- Job: one of a pair of lugs that anchor the rear eye of a linear actuator to a mobility robot's base. The actuator swings a wheel arm.
- Datum: the axis of the upright 6 mm pin through both lugs.
- The actuator's eye is 20 mm thick; the two lugs stand 21 mm apart, one above it and one below.
- The lugs are carried by an upright steel sheet wall, 2 mm thick. Its face lies 28 mm from the pin's axis and runs along the thrust, within 3 degrees. A frame tube, 30 mm high, is welded to the wall's back: it passes behind the lower lug, and its top lies 2.5 mm below the upper one.
- The actuator's housing, 44 mm high, starts 14 mm from the pin, on the rod's side. On the other side the wall is free.
- Load: 1,500 N, push or pull, shared by the pair.
- The same lug should serve the left and right sides.
- Indoor use; 120 a year.

Each lug takes 750 N, 28 mm out from a thin wall, so the wall is the weak member and not the lug. The frame tube backs it at the lower lug; at the upper one, just above the tube, the sheet itself has to take the bending. The lug is a flat plate of 4 mm S235, laser-cut and welded along its edge. The welded foot is 70 mm long, which spreads the 750 × 28 = 21 N m along the 2 mm sheet.

The foot runs away from the rod, because the housing takes the room on the rod's side; there the lug ends 8 mm past the axis, 6 mm short of the housing. From the foot the outline slopes up to a round eye of 8 mm radius.

The hole is 6.3 mm, so the pin still passes both lugs after welding. Bearing pressure is 750 / (6 × 4) = 31 N/mm². A flat plate can be turned over, so one cut shape serves both sides.

CAD program (CadQuery, mm):

```python
"""Tray lug."""

import cadquery as cq

RAIL_W = 40
RAIL_Y = 163
RAIL_OUT = RAIL_Y + RAIL_W / 2
TRAY_T = 2
ACTUATOR_PIN = 6
ACTUATOR_AT = (-42, 213)
LUG_T = 4
LUG_FOOT = 70

wall = RAIL_OUT + TRAY_T - ACTUATOR_AT[1]
outline = [(7, wall), (7, 3), (-6, 4.5), (7 - LUG_FOOT, wall + 6), (7 - LUG_FOOT, wall)]

lug = (
    cq.Workplane("XY")
    .polyline(outline)
    .close()
    .extrude(LUG_T)
    .edges("|Z")
    .fillet(2)
    .union(cq.Workplane("XY").circle(8).extrude(LUG_T))
    .cut(cq.Workplane("XY").circle(ACTUATOR_PIN / 2 + 0.15).extrude(LUG_T))
)

result = lug
```
